A suction fan's impeller of 70 mm diameter has nine blades standing on a disc, with their free edges open; this piece closes those edges so that air cannot slip back over them. The plane of the free edges is the datum. The blades begin at 17.7 mm radius and end just inside the disc's rim. On the far side of the plane from the disc, the casing's floor is 2.3 mm away. Its fixed inlet lip, 31.3 mm in outside diameter, rises from that floor to 0.3 mm past the plane, towards the disc. The casing's wall is 78 mm in diameter inside. The impeller, moulded in PA6-GF30, turns at 22,000 rpm, in bursts at 25,000, in damp air. It must run true; 30,000 are wanted a year.

Balance and leakage decide this ring. It is moulded in PA6-GF30 like the blades, so it can be welded to them, and no screws upset the balance.

The ring is 70 mm outside and 1.3 mm thick, which leaves 1.0 mm to the casing's floor. Its eye is 32.5 mm and runs round the inlet lip with a gap of 0.6 mm. Air that leaks back has to pass through that gap.

A collar of 35.4 mm diameter and 1.2 mm height fits just inside the blades' inner ends. It centres the ring before welding.

The face toward the blades carries three concentric ridges for ultrasonic welding, 0.4 mm high and 0.8 mm wide at the foot, on diameters of 42, 53 and 64 mm. A plain face would lie along the whole of the blades' edges, with nothing to gather the energy, and the weld would be weak and uneven. The ridges melt where they cross the edges, and the ring sinks by 0.4 mm until its face meets them. The collar stands 0.8 mm higher than the ridges, so it has centred the ring before they touch. Between the blades the ridges stay; they are fully round and do not upset the balance.

At 25,000 rpm the rim moves at 92 m/s. The ring's own hoop stress is at most ρv² = 1,360 × 92² = 11.5 MPa. The nine blades together weigh about 0.6 times as much as the ring, and half their pull comes on it: 11.5 × 1.3 = 15 MPa. That is low for this material, so no ribs are needed. The piece is flat and fully round, which a two-plate mould forms. It is filled through a thin diaphragm across the eye, which is then cut out flush with the bore. A single gate at the rim would leave a weld line opposite and lay the glass fibres unevenly, and the ring would shrink oval and run out of true.

CAD program (OpenSCAD, mm):

```openscad
// Impeller shroud.

$fn = 192;

FAN_D = 70;
SHROUD_Z = 19;
BLADE_Z = [20.3, 27];
EYE = 32.5;

// Its collar centres it inside the blades, whose free edges lie at z = 20.3; the disc is toward +z.
module impeller_shroud() {
    low = BLADE_Z[0];
    eye = EYE / 2;
    // welding ridges, drawn as moulded: they melt where they cross the blades' edges
    ridges = [for (r = [32, 26.5, 21], d = [[0.4, 0], [0, 0.4], [-0.4, 0]]) [r, low] + d];

    rotate_extrude()
        polygon(concat(
            [[eye, SHROUD_Z], [FAN_D / 2, SHROUD_Z], [FAN_D / 2, low]],
            ridges,
            [[17.7, low], [17.6, low + 1.2], [eye + 0.1, low + 1.2]]
        ));
}

impeller_shroud();
```
